Both flat sides of a robot's forearm are open for service and need a light, painted cover, 600 a year in all. From the wrist axis, the rim is an oval with a 37.5 mm radius about that axis and a 41.5 mm radius about a point 96 mm behind it, joined by straight tangents; M3 threads lie 131 mm behind the axis on the centre line, and 21 mm behind it and 32 mm to each side. A belt pulley inside reaches 11.3 mm out from the forearm's face, and a 1.5 mm foam seal, lying within 3.3 mm of the outline, must be held at 1 mm in a dry, dusty workshop.

Six hundred light shells a year justify a mould, so the cover is ABS with a 2 mm wall and 1° of draft, painted afterwards. The rim and screws are symmetrical about the long axis, so one shape fits both sides of the arm.

It is 13 mm high and stands 1 mm off the face. Its ceiling is therefore 12 mm out, which clears the pulley by 0.7 mm.

Three 6 mm pads reach 1 mm below the rim. They land on the forearm and take the screw force, so the foam is squeezed by a third and the thin rim is not bent. The bosses above them are tied to the side wall for support. Solid out to that wall, they would be up to 4.8 mm thick between the screw hole and the outer face against a wall of 2 mm, so the ABS would sink and the marks would show through the paint. From the rim to 7.8 mm above it, each boss is therefore a round post, 6.2 mm across at the rim, with a rib to the side wall that grows with the draft from 1 to 1.3 mm thick. Above that it is round and 8.6 mm across, and a rib 5 mm wide joins it to the side wall, which it all but touches. This leaves 2 mm under the screw head, but still up to 3.2 mm between the head's recess and the outer face, so the first mouldings must be checked there for sink before any are painted. Screw heads sit in recesses 3.2 mm deep, just below the surface. The outer edge is rounded to 4 mm, and a 0.6 mm raised panel marks the face.

The model, in CadQuery:

```python
"""Forearm cover. The rim lies on z = 0, with the outside up; the wrist axis is at x = 350, and the forearm runs back from it toward x = 0."""

import math
import cadquery as cq

WRIST_X = 350
DRAFT = 1
COVER_GAP = 1
M3_CLEAR = 3.4
OVAL_X = 254
OVAL_REAR = 41.5
OVAL_FRONT = 37.5
OVAL_SCREWS = [(219, 0), (329, 32), (329, -32)]
OVAL_PAD = 6
OVAL_POST, OVAL_HEAD, OVAL_FLOOR = (6.2, 1), (8.6, 5), 2  # a screw boss, below and round the screw's head: across, and width of its rib to the side wall; thickness under the head
OVAL_COVER_H, OVAL_COVER_WALL, OVAL_COVER_EDGE, OVAL_PANEL = 13, 2, 4, (296, 116, 36, 0.6)  # raised panel: centre, length, height, rise


def oval_outline(inset=0):
    rear, front = OVAL_REAR - inset, OVAL_FRONT - inset
    slant = math.asin((rear - front) / (WRIST_X - OVAL_X))
    a, b = [(x + r * math.sin(slant), r * math.cos(slant)) for x, r in ((OVAL_X, rear), (WRIST_X, front))]
    return (
        cq.Workplane("XY")
        .moveTo(a[0], -a[1])
        .lineTo(b[0], -b[1])
        .threePointArc((WRIST_X + front, 0), b)
        .lineTo(*a)
        .threePointArc((OVAL_X - rear, 0), (a[0], -a[1]))
        .close()
    )


OVAL_SEAT = OVAL_COVER_H - 3.2


def forearm_cover_skin():
    x, length, height, rise = OVAL_PANEL
    skin = oval_outline().extrude(OVAL_COVER_H, taper=DRAFT).faces(">Z").edges().fillet(OVAL_COVER_EDGE)
    panel = cq.Workplane("XY", origin=(x, 0, OVAL_COVER_H)).slot2D(length, height).extrude(rise, taper=65)
    # pads, on which the screws clamp
    pads = cq.Workplane("XY").pushPoints(OVAL_SCREWS).circle(OVAL_PAD / 2).extrude(-COVER_GAP)
    skin = skin.union(panel).union(pads)
    for x, y in OVAL_SCREWS:
        head = cq.Solid.makeCone(3.05, 3.15, OVAL_COVER_H - OVAL_SEAT, cq.Vector(x, y, OVAL_SEAT))
        shank = cq.Workplane("XY", origin=(x, y, -COVER_GAP)).circle(M3_CLEAR / 2).extrude(OVAL_SEAT + COVER_GAP)
        skin = skin.cut(cq.Workplane(obj=head)).cut(shank)
    return skin


def forearm_cover_room():
    room = (
        oval_outline(OVAL_COVER_WALL)
        .extrude(OVAL_COVER_H - OVAL_COVER_WALL, taper=DRAFT)
        .faces(">Z")
        .edges()
        .fillet(OVAL_COVER_EDGE - OVAL_COVER_WALL)
    )
    for x, y in OVAL_SCREWS:  # each boss is a slim post under a wider head, both with a rib to the wall, so that the outside doesn't sink
        out = cq.Vector(0, y, 0).normalized() if y else cq.Vector(-1, 0, 0)
        for (across, rib), low in ((OVAL_HEAD, OVAL_SEAT - OVAL_FLOOR), (OVAL_POST, 0)):
            high = OVAL_COVER_H - low
            web = (
                cq.Workplane("XY", origin=(x + 5 * out.x, y + 5 * out.y, low))
                .slot2D(10 + rib, rib, 90 if y else 0)
                .extrude(high, taper=-DRAFT)
            )
            boss = cq.Solid.makeCone(across / 2, across / 2 + high * math.tan(math.radians(DRAFT)), high, cq.Vector(x, y, low))
            room = room.cut(web).cut(cq.Workplane(obj=boss))
    return room


result = forearm_cover_skin().cut(forearm_cover_room())
```
